Each fork of a pallet stacker is a hollow beam, open below, that comes down over a leg. The part is one of its two side walls; left and right should be the same piece.

From the carriage's front face (x), the fork's middle (y) and the floor (z), forks lowered, in mm:

- Deck: 6 thick, 150 wide, underside at z 84. Its edge is straight to x 982, turns in 7 degrees on a 90 radius, runs 83 straight, then turns 45 degrees on a 90 radius to x 1135, y 30. The wall follows it.
- Leg inside: 106 wide up to x 320, widening to 122 at x 440, with at least 2 of air each side.
- Keep 15 off the floor. A sensor looks out between the walls at the tip.
- A bar of 8 x 56 stiffens the inside of each wall at the heel, and ends at x 300.
- Heel moment 4.7 kN m a fork, 200,000 times; wall and deck end on the carriage plate.
- 800 a year.

The heel decides this part. Two walls of 10 x 64 mm, with the deck and the two bars, give the fork 37,400 mm³. Under 4.7 kN m that is 126 MPa, a case for S355. The wall fills the height from z 20 to the deck, and its 10 mm leave the leg 4 mm each side, as do the bars where it is narrower.

Repeated load would crack a plain fillet weld from its root. The heel end is therefore bevelled at 45 degrees from the inside, 8 mm deep, down to a root face of 2 mm, so that it can be welded right through to the carriage plate. The bevel runs over the full height, and the strip is symmetrical about its middle; turned over, it serves the other side.

The strip is laser-cut and rolled at the tip to the deck's outline. It stops at x 1135, which leaves the sensor its view. The long edges and the upright ones at the ends are broken by 0.3 mm; at the heel that leaves 1.7 mm of the root face flat.

The model, in FreeCAD:

```python
"""Fork cheek, the wall on the +y side. z = 0 is the middle of its height, 52 above the floor."""

import math
import FreeCAD as App
import Part
from FreeCAD import Vector

EDGE_BREAK = 0.3  # on the cut edges, brushed by hand
FORK_W = 150
FORK_H = 70
FORK_T = 6
FORK_CHEEK_T = 10
HEEL_ROOT = 2  # the root face that a bevel of 45 degrees leaves on a fork's deck and cheeks at the heel
TIP_FROM, TIP_R, TIP_TAPER, TIP_STRAIGHT, TIP_TURN = 982, 90, 7, 83, 45


def sin(angle):
    return math.sin(math.radians(angle))


def cos(angle):
    return math.cos(math.radians(angle))


def walk(start, heading, moves, inset=0.0):
    """Edges along straights (long,) and right turns (radius, angle), moved to the right by inset."""
    at, edges = start + Vector(sin(heading), -cos(heading), 0) * inset, []
    for move in moves:
        if len(move) == 1:
            end = at + Vector(cos(heading), sin(heading), 0) * move[0]
            edges.append(Part.LineSegment(at, end).toShape())
        else:
            r = move[0] - inset
            centre = at + Vector(sin(heading), -cos(heading), 0) * r
            middle, end = [centre + Vector(-sin(heading - move[1] * k), cos(heading - move[1] * k), 0) * r for k in (0.5, 1)]
            edges.append(Part.Arc(at, middle, end).toShape())
            heading -= move[1]
        at = end
    return edges, at


def fork_line(inset, z):
    """One side of the fork, seen from above."""
    return walk(Vector(0, FORK_W / 2, z), 0, [(TIP_FROM,), (TIP_R, TIP_TAPER), (TIP_STRAIGHT,), (TIP_R, TIP_TURN)], inset)


def make_fork_cheek():
    inside, bevel = FORK_W / 2 - FORK_CHEEK_T, FORK_CHEEK_T - HEEL_ROOT
    high = FORK_H - FORK_T

    outer, outer_tip = fork_line(0, -high / 2)
    inner, inner_tip = fork_line(FORK_CHEEK_T, -high / 2)
    outer_heel = Vector(0, FORK_W / 2, -high / 2)
    inner_heel = Vector(0, inside, -high / 2)
    tip = Part.makeLine(outer_tip, inner_tip)
    heel = Part.makeLine(inner_heel, outer_heel)
    profile = Part.Face(Part.Wire(outer + [tip] + inner[::-1] + [heel]))
    cheek = profile.extrude(Vector(0, 0, high))

    # the long edges above and below, and the upright ones at heel and tip;
    # the short edges across the sheet stay sharp
    corners = [outer_heel, inner_heel, outer_tip, inner_tip]
    cut_edges = []
    for edge in cheek.Edges:
        if edge.BoundBox.ZLength > high / 2:
            c = edge.CenterOfMass
            if any(math.hypot(c.x - p.x, c.y - p.y) < 0.01 for p in corners):
                cut_edges.append(edge)
        elif abs(edge.Length - FORK_CHEEK_T) > 0.01:
            cut_edges.append(edge)
    cheek = cheek.makeChamfer(EDGE_BREAK, cut_edges)

    # the heel weld's bevel; that weld is finished before the heel bar covers it
    z = -FORK_H / 2
    triangle = Part.makePolygon([
        Vector(0, inside, z),
        Vector(bevel, inside, z),
        Vector(0, inside + bevel, z),
        Vector(0, inside, z),
    ])
    return cheek.cut(Part.Face(triangle).extrude(Vector(0, 0, FORK_H)))


result = make_fork_cheek()
Part.show(result)
```
